- Job: carries a bench vise, lets it turn through a full circle and gives its locks something to hold.
- Datum: bench surface and swivel axis.
- Bench: four 1/2 inch or M14 bolts, equally spaced on a 218 mm circle.
- Vise body: its sole rests 44 mm above the bench. A round spigot, 147.6 mm across, hangs from it down to 28.8 mm.
- Two lock pads pull up against a face 29 mm above the bench. Each has seven 90 degree teeth, 1.7 mm high and 4 degrees apart, between radii 74.5 and 79 mm.
- Pads, bolts and a hold-down strap turn with the body below that face, within 83.5 mm radius and down to 3 mm above the bench.
- Load: 150 N m about the axis, through the teeth. Locking steps of 5 degrees or finer.
- Damp workshop; 4,000 a year.

The parts that turn under the locking face need an open space, so the base is a ring, hollow from below, with a flange turned inward at the top. It is sand cast in grey iron with walls of about 7 to 9 mm.

The flange lies between 29 and 44 mm and is 15 mm thick. Its bore is 148 mm, which leaves the spigot 0.2 mm all round. Below it the hollow has a radius of at least 85 mm, 1.5 mm clear of the strap.

The underside of the flange has 180 notches, 1.4 mm deep with 90 degree flanks, so the vise locks every 2 degrees. At this pitch neighbouring notches meet in sharp crests, and a pad's tooth finds no flat to rest on.

Four drafted lugs, 26 mm high, carry drilled 16 mm holes, which take either bolt. Top and underside are turned flat.

CAD program (FreeCAD, mm):

```python
"""Base."""

import math

import FreeCAD as App
import Part
from FreeCAD import Vector

DRAFT = 2
STOCK = 2.5
ROOT_R = 3
BASE_H, BASE_R, BASE_MID_R, BASE_TOP_R, BASE_CHAMFER = 44, 96, 93, 85, 1
LUG_H, LUG_TIP, LUG_TIP_W, LUG_ROOT, LUG_ROOT_W = 26, 124, 30, 80, 86
BOLT_CIRCLE_R, BENCH_HOLE = 109, 16  # for 1/2 inch or M14 bench bolts
BORE_R, FLANGE_Z, HOLLOW_R, RECESS_R, RECESS_Z = 74, 29, 87.5, 85, 22
TEETH, NOTCH_DEEP, NOTCH_END = 180, 1.4, 79.5  # 90 degree notches under the flange, which meet in sharp crests

ORIGIN = Vector(0, 0, 0)
Z_AXIS = Vector(0, 0, 1)


def turned(points):
    """A solid of revolution about z, from (radius, z) points."""
    outline = [Vector(r, 0, z) for r, z in points]
    return Part.Face(Part.makePolygon(outline + outline[:1])).revolve(ORIGIN, Z_AXIS, 360)


def rounded_outline(corners):
    """A closed wire from (point, fillet radius) corners; radius 0 leaves a corner sharp."""
    bends = []
    for i, (corner, radius) in enumerate(corners):
        back = (corners[i - 1][0] - corner).normalize()
        ahead = (corners[(i + 1) % len(corners)][0] - corner).normalize()
        half = back.getAngle(ahead) / 2
        setback = radius / math.tan(half)
        middle = corner + (back + ahead).normalize() * (radius / math.sin(half) - radius)
        bends.append((corner + back * setback, middle, corner + ahead * setback))
    edges = []
    for i, (start, middle, end) in enumerate(bends):
        if corners[i][1] > 0:
            edges.append(Part.Arc(start, middle, end).toShape())
        edges.append(Part.LineSegment(end, bends[(i + 1) % len(bends)][0]).toShape())
    return Part.Wire(edges)


def lug_outline(z, inset):
    """The outline of a lug at height z, moved inwards by inset."""
    slope = math.atan2((LUG_ROOT_W - LUG_TIP_W) / 2, LUG_TIP - LUG_ROOT)
    root_y = LUG_ROOT_W / 2 - inset * (1 / math.cos(slope) + math.tan(slope))
    tip_y = LUG_TIP_W / 2 - inset * (1 / math.cos(slope) - math.tan(slope))
    return rounded_outline([
        (Vector(LUG_ROOT + inset, -root_y, z), 0),
        (Vector(LUG_TIP - inset, -tip_y, z), 3.5 - inset),
        (Vector(LUG_TIP - inset, tip_y, z), 3.5 - inset),
        (Vector(LUG_ROOT + inset, root_y, z), 0),
    ])


def at_lug_root(edge):
    """Whether an edge is where a lug meets the round body."""
    c = edge.CenterOfMass
    return 0 < c.z < BASE_H and math.hypot(c.x, c.y) < BASE_R and min(abs(c.x), abs(c.y)) > 25


def base_casting():
    """The outside of the base, solid, with stock above and below."""
    inset = (LUG_H + STOCK) * math.tan(math.radians(DRAFT))
    lug = Part.makeLoft([lug_outline(-STOCK, 0), lug_outline(LUG_H, inset)], True, True)
    lug = lug.makeFillet(2, [e for e in lug.Edges if e.BoundBox.ZMin > LUG_H - 0.01])
    profile = rounded_outline([
        (Vector(0, 0, -STOCK), 0),
        (Vector(BASE_R, 0, -STOCK), 0),
        (Vector(BASE_MID_R + 1, 0, LUG_H), 60),
        (Vector(BASE_TOP_R - 1, 0, BASE_H + STOCK), 0),
        (Vector(0, 0, BASE_H + STOCK), 0),
    ])
    casting = Part.Face(profile).revolve(ORIGIN, Z_AXIS, 360)
    for angle in (45, 135, 225, 315):
        casting = casting.fuse(lug.rotated(ORIGIN, Z_AXIS, angle))
    casting = casting.removeSplitter()
    return casting.makeFillet(ROOT_R, [e for e in casting.Edges if at_lug_root(e)])


notch_end = Vector(NOTCH_END, 0, FLANGE_Z)
notch_round = Part.makeCone(NOTCH_DEEP, 0, NOTCH_DEEP, notch_end, Z_AXIS, 180).rotated(notch_end, Z_AXIS, -90)
notch_section = Part.Face(Part.makePolygon([
    Vector(NOTCH_END, -NOTCH_DEEP, FLANGE_Z),
    Vector(NOTCH_END, NOTCH_DEEP, FLANGE_Z),
    Vector(NOTCH_END, 0, FLANGE_Z + NOTCH_DEEP),
    Vector(NOTCH_END, -NOTCH_DEEP, FLANGE_Z),
]))
notch = notch_section.extrude(Vector(BORE_R - NOTCH_END - 1, 0, 0)).fuse(notch_round).removeSplitter()
notches = [notch.rotated(ORIGIN, Z_AXIS, i * 360 / TEETH) for i in range(TEETH)]

bench_holes = [
    Part.makeCylinder(BENCH_HOLE / 2, BASE_H, Vector(BOLT_CIRCLE_R, 0, 0)).rotated(ORIGIN, Z_AXIS, angle)
    for angle in (45, 135, 225, 315)
]

base = base_casting().common(Part.makeBox(2 * LUG_TIP, 2 * LUG_TIP, BASE_H, Vector(-LUG_TIP, -LUG_TIP, 0)))
base = base.cut(turned([(0, 0), (HOLLOW_R, 0), (RECESS_R, RECESS_Z), (RECESS_R, FLANGE_Z), (BORE_R, FLANGE_Z),
                        (BORE_R, BASE_H), (0, BASE_H)]))
base = base.cut(turned([(BASE_TOP_R - BASE_CHAMFER, BASE_H), (BASE_R, BASE_H),
                        (BASE_R, BASE_H - (BASE_R - BASE_TOP_R + BASE_CHAMFER) / 2)]))
base = base.cut(bench_holes)
base = base.cut(notches)

result = base
Part.show(result)
```
